- Holds the outer bearing of a motor shaft beside a toothed belt, and closes the belt's inner side.
- Datum: the driven pulley's axis. The motor shaft lies at x -165, y 0.
- It mounts on the end of a rail with two M5 threads, at (-44.9, -29.9) and (-52.7, -11.5).
- The bearing is a 6201 (12 x 32 x 10 mm), fixed on the shaft. It starts 1 mm inboard of the rail's end, and must float along the shaft.
- Both pulleys start 17 mm outside the rail's end. The belt is changed through the gap beside them, which must stay 5 mm wide.
- The belt's tension is set by shifting this part.
- Two M4 posts for a guard stand at (-159, 22) and (-188, 2).
- Belt pull: up to 400 N toward the datum.
- Outdoors, wet. One per robot, 200 a year.

Thickness is settled from both sides. The bearing needs a 10 mm seat and a lip behind it, and the belt's gap leaves 12 mm. So the plate is 12 mm, with a 2 mm lip round a 27 mm hole.

6061 plate is laser-cut to outline, then the seat is milled and bored from the inner face. The seat is 32.01 mm, so the outer ring slides, with 1 mm left behind it for the shaft's float.

The outline wraps a 28 mm radius round each axis, which covers both pulleys, and a 10 mm lobe takes in the lower rail screw. The M5 screws pass 6.6 mm holes, which gives 0.8 mm each way to set the belt. Counterbores 12 mm wide and 6.5 mm deep, cut from the outside, let their 10 mm washers move too. The guard's posts have threads 23 mm from the bearing's axis, clear of its seat.

The model, in FreeCAD:

```python
"""Belt plate."""

import math
import FreeCAD as App
import Part
from FreeCAD import Vector

sin = lambda a: math.sin(math.radians(a))
cos = lambda a: math.cos(math.radians(a))
LEAD = 0.5  # lead-in chamfer
RING_FIT = 0.01
B6201 = (12, 32, 10)
PLATE_SEAT = B6201[1] + RING_FIT  # H7: the bearing is pressed on its shaft, and slides into this plate
TUB_X = 295
CELL = 20
CROSS_X = TUB_X + CELL / 2
RAIL_SLOTS = (-CELL / 2, CELL / 2)
PIVOT_X = 358
HEAD_TILT = 23
MOTOR_U = -165
PLATE_T, LIP_HOLE = 12, 27  # bearing plates; the lip touches the outer ring only
BELT_PLATE_R, BELT_PLATE_LOBE = 28, 10
BELT_PLATE_HOLE = (6.6, 12, 6.5)  # hole, counterbore and its depth: play to set the belt
GUARD_SCREWS = [(MOTOR_U + 23 * cos(a), 23 * sin(a)) for a in (75, 175)]


def step(point, length, angle):
    return Vector(point[0] + length * cos(angle), point[1] + length * sin(angle), 0)


BELT_PLATE_SCREWS = [((CROSS_X - PIVOT_X) * cos(HEAD_TILT) - z * sin(HEAD_TILT), (CROSS_X - PIVOT_X) * sin(HEAD_TILT) + z * cos(HEAD_TILT)) for z in RAIL_SLOTS]


def round_outline(circles):
    """The outline that wraps circles (x, y, radius), given anticlockwise."""
    touch = []
    for (x0, y0, r0), (x1, y1, r1) in zip(circles, circles[1:] + circles[:1]):
        angle = math.degrees(math.atan2(y1 - y0, x1 - x0) - math.acos((r0 - r1) / math.hypot(x1 - x0, y1 - y0)))
        touch.append((angle, step((x0, y0), r0, angle), step((x1, y1), r1, angle)))
    edges = []
    for (x, y, radius), before, after in zip(circles, touch[-1:] + touch[:-1], touch):
        middle = before[0] + (after[0] - before[0]) % 360 / 2
        edges.append(Part.Arc(before[2], step((x, y), radius, middle), after[1]).toShape())
        edges.append(Part.LineSegment(after[1], after[2]).toShape())
    return Part.Face(Part.Wire(edges))


def bearing_seat():
    """The seat of a 6201 bearing down from z = 0, and the hole through its lip."""
    outer, width = PLATE_SEAT, B6201[2]
    lead = Part.makeCone(outer / 2, outer / 2 + LEAD, LEAD, Vector(0, 0, -LEAD))
    pocket = Part.makeCylinder(outer / 2, width - LEAD, Vector(0, 0, -width))
    lip = Part.makeCylinder(LIP_HOLE / 2, PLATE_T - width, Vector(0, 0, -PLATE_T))
    return pocket.fuse(lead).fuse(lip)


BELT_PLATE = [(0, 0, BELT_PLATE_R), (MOTOR_U, 0, BELT_PLATE_R), (*BELT_PLATE_SCREWS[0], BELT_PLATE_LOBE)]

plate = round_outline(BELT_PLATE).extrude(Vector(0, 0, -PLATE_T))
plate = plate.cut(bearing_seat().translated(Vector(MOTOR_U, 0, 0)))
for u, w in BELT_PLATE_SCREWS:
    bottom = Vector(u, w, -PLATE_T)
    plate = plate.cut(Part.makeCylinder(BELT_PLATE_HOLE[0] / 2, PLATE_T, bottom))
    plate = plate.cut(Part.makeCylinder(BELT_PLATE_HOLE[1] / 2, BELT_PLATE_HOLE[2], bottom))
for u, w in GUARD_SCREWS:
    plate = plate.cut(Part.makeCylinder(4 / 2, PLATE_T, Vector(u, w, -PLATE_T)))

result = plate.removeSplitter()
Part.show(result)
```
